- Seals the gap between the cylinder and the rising piston of a vacuum lifter. Heights are from the clamping face in the cylinder, with the piston down.
- Cylinder: bore 220 mm, its upper edge rounded to 3 mm. The clamping face reaches out to 240 mm and has a bead groove from 232 to 240 mm, 2.5 deep. The bore narrows from 90 mm below the face.
- Piston: sleeve 208 mm, edge rounded to 3 mm. Its clamping face lies 74.6 mm below the cylinder's, with a bead groove from 182 to 190 mm, 2.5 deep.
- Metal stops leave 1.6 mm over both clamping faces.
- The piston rises 145 mm. It sinks again by weight alone, about 120 N, so drag must stay far below that.
- Vacuum below, up to 85 kPa; outside air above.
- Some stone dust gets in with the air.
- Needed: 300 a year.

With only 120 N to bring the piston down, a sliding seal is out. Its lip would be π x 220 = 691 mm long, and at an assumed 0.2 N/mm it would drag with 138 N. A diaphragm that rolls from the bore onto the sleeve has no sliding contact.

It is compression-moulded nitrile with polyester cloth inside, in the folded shape that it has with the piston down.

- **Wall, 1.2 mm:** two layers in the 6 mm gap leave 3.6 mm between them. The pull is 0.085 MPa x 6 / 2 = 0.26 N/mm, or 0.2 MPa in the wall.
- **Length:** the fold starts 86 mm below the cylinder's clamping face, 4 mm above the narrower bore. It rises half as far as the piston, 72.5 mm, and so ends 13.5 mm below the face, still inside the bore.
- **Beads:** 5.1 mm high with the flange, they are squeezed to 4.1 mm, or 20%. They are 2.6 mm wide in 4 mm grooves, which leaves room to spread.

The model, in OpenSCAD:

```openscad
// Rolling diaphragm. The air presses its fold down; it rolls from the bore onto the sleeve.
// Drawn with the piston down; z = 0 lies 204 mm below the cylinder's clamping face.

$fn = 240;

FLOOR = 16;
SEAM_Z = 209;
BORE_D = 220;
REGISTER_D = 240;
REGISTER_DEEP = 5;
SKIN = 1.2;
CLAMP_LIP = 2;
CLAMP_GAP = 1.6;
BEAD_W = 4;
BEAD_H = 2.5;
BEAD_ROOM = 0.7;
BEAD_PROUD = 0.6;
FOLD_Z = 118;
ROLL_R = 3;
LIP_Z = SEAM_Z - REGISTER_DEEP;
SKIRT_T = 8;
SLEEVE_D = 208;
SLEEVE_H = 107;
LAND_D = 182;
CROWN_Z = FLOOR + SKIRT_T + SLEEVE_H;
ARC_STEPS = 16;  // facets in each rounded corner

function xy(c) = [c[0], c[1]];
function unit(v) = v / norm(v);

// The arc that rounds a square corner p, between the directions a and b of its sides
function arc(p, a, b, r) =
    [for (i = [0 : ARC_STEPS])
        let (t = 90 * i / ARC_STEPS)
        p + r * (a * (1 - sin(t)) + b * (1 - cos(t)))];

// A closed outline of square corners; a third number rounds that corner.
module section(corners) {
    n = len(corners);
    polygon([
        for (i = [0 : n - 1])
            let (
                c = corners[i],
                p = xy(c),
                a = unit(xy(corners[(i + n - 1) % n]) - p),
                b = unit(xy(corners[(i + 1) % n]) - p)
            )
            each (len(c) == 3 ? arc(p, a, b, c[2]) : [p])
    ]);
}

// The polyester cloth in the nitrile is not drawn
bore = BORE_D / 2;
sleeve = SLEEVE_D / 2;
crown = CROWN_Z - CLAMP_GAP;
fold = (BORE_D - SLEEVE_D) / 4 - 0.1;
rim = REGISTER_D / 2 - BEAD_ROOM;
eye = LAND_D / 2 + BEAD_ROOM;
bead = BEAD_W - 2 * BEAD_ROOM;
high = BEAD_H + BEAD_PROUD;

air = [
    [rim, LIP_Z + CLAMP_LIP],
    [bore - SKIN, LIP_Z + CLAMP_LIP, ROLL_R + SKIN],
    [bore - SKIN, FOLD_Z + SKIN, fold - SKIN],
    [sleeve + SKIN, FOLD_Z + SKIN, fold - SKIN],
    [sleeve + SKIN, crown + CLAMP_LIP, ROLL_R + SKIN],
    [eye, crown + CLAMP_LIP]
];
vacuum = [
    [eye, crown - high],
    [eye + bead, crown - high],
    [eye + bead, crown],
    [sleeve, crown, ROLL_R],
    [sleeve, FOLD_Z, fold],
    [bore, FOLD_Z, fold],
    [bore, LIP_Z, ROLL_R],
    [rim - bead, LIP_Z],
    [rim - bead, LIP_Z - high],
    [rim, LIP_Z - high]
];

module diaphragm() {
    rotate_extrude()
        section(concat(air, vacuum));
}

diaphragm();
```
